- Job: hides the back of a robot's turning shoulder bracket and the cable that climbs there. Datum: turning axis, at the bracket's underside; z up, the covered side toward −x.
- Bracket: an upright plate from x −6 to 8, 114 mm wide, with a round top centred at z 62. Its round foot is 72 mm in diameter and 21 high. On the far side, from x 8 on, a half-round shelf 122 mm in diameter stands from z 0 to z 25. On the plate's −x face are two M3 threads at y ±10, z 51.
- The fixed column below is 122 mm in diameter and ends at z −1.
- Cable: 5 mm thick, rising at x −22 from z 32 to z 85.
- Service staff want to reach the cable without removing the cover, through a hole for a standard 25 mm plug. The plug has a flat 30 mm head and fits panels of 0.8 to 3.2 mm.
- Touched and wiped; carries nothing.
- 100 a year, no budget for a mould.

With no load and no mould, PA12 powder printing fits, smoothed and painted. A 2.2 mm wall is stiff enough to touch and lies inside the plug's range.

The outside continues the column: 122 mm in diameter, with a half-ball on top centred at z 62. Inside that leaves 1.2 mm at the edges of the bracket's plate. The shell ends at x 7.8, just short of the plate's far face, where the shelf begins.

A flat plug head can't seal on a round skin. So the back has a recess, 40 wide and 59 high, with a flat floor at x −44 that runs out through the half-ball at the top. The 25 mm hole is in that floor, and the cable runs well inside it.

The two screws also start from the recess. Their 10 mm bosses run from its floor to the plate, and the heads sit 3.5 mm from the plate at the bottom of deep wells, so ordinary short M3 screws do.

The part in CadQuery (millimetres):

```python
"""Turret cover."""

import math
import cadquery as cq

COLUMN_D = 122
FLAT_X = 8
DOME_Z = 62
UPRIGHT_T = 14
RECESS, RECESS_Z, RECESS_X, PLUG_D = (40, 62, 12), 76, -44, 25
COVER_WALL = 2.2
BOSS_D = 9
CLEAR = {2.5: 2.9, 3: 3.4, 4: 4.5, 5: 5.5, 6: 6.6, 8: 9}
COUNTERBORE = {2.5: 5, 3: 6, 4: 7.5, 5: 9.5, 8: 14}
SEAT = 3.5

TURRET_COVER_SPOTS = [(y, RECESS_Z - RECESS[1] / 2 + 6) for y in (10, -10)]


def rods(d, low, high):
    return (
        cq.Workplane("YZ", origin=(FLAT_X - UPRIGHT_T - low, 0, 0))
        .pushPoints(TURRET_COVER_SPOTS)
        .circle(d / 2)
        .extrude(low - high)
    )


def dome(r):
    return (
        cq.Workplane("XZ")
        .lineTo(r, 0)
        .lineTo(r, DOME_Z)
        .threePointArc((r * math.sqrt(0.5), DOME_Z + r * math.sqrt(0.5)), (0, DOME_Z + r))
        .close()
        .revolve(360, (0, 0), (0, 1))
    )


def recess(wall):
    return (
        cq.Workplane("YZ", origin=(RECESS_X + wall, 0, RECESS_Z))
        .rect(RECESS[0] + 2 * wall, RECESS[1] + 2 * wall)
        .extrude(-30)
        .edges("|X")
        .fillet(RECESS[2] + wall)
    )


room = (
    dome(COLUMN_D / 2 - COVER_WALL)
    .cut(recess(COVER_WALL))
    .cut(rods(BOSS_D + 1, 0, 45))
)

front = (
    cq.Workplane("YZ", origin=(FLAT_X - 0.2, 0, 0))
    .rect(2 * COLUMN_D, 4 * COLUMN_D)
    .extrude(COLUMN_D)
)
plug = cq.Workplane("YZ", origin=(RECESS_X - 1, 0, RECESS_Z + 2)).circle(PLUG_D / 2).extrude(5)

cover = (
    dome(COLUMN_D / 2)
    .cut(room)
    .cut(front)
    .cut(recess(0))
    .cut(plug)  # the cable is reached here; the plug shuts the hole
    .cut(rods(CLEAR[3], -5, 5))
    .cut(rods(COUNTERBORE[3] + 0.2, SEAT, SEAT + 45))
)

result = cover
```
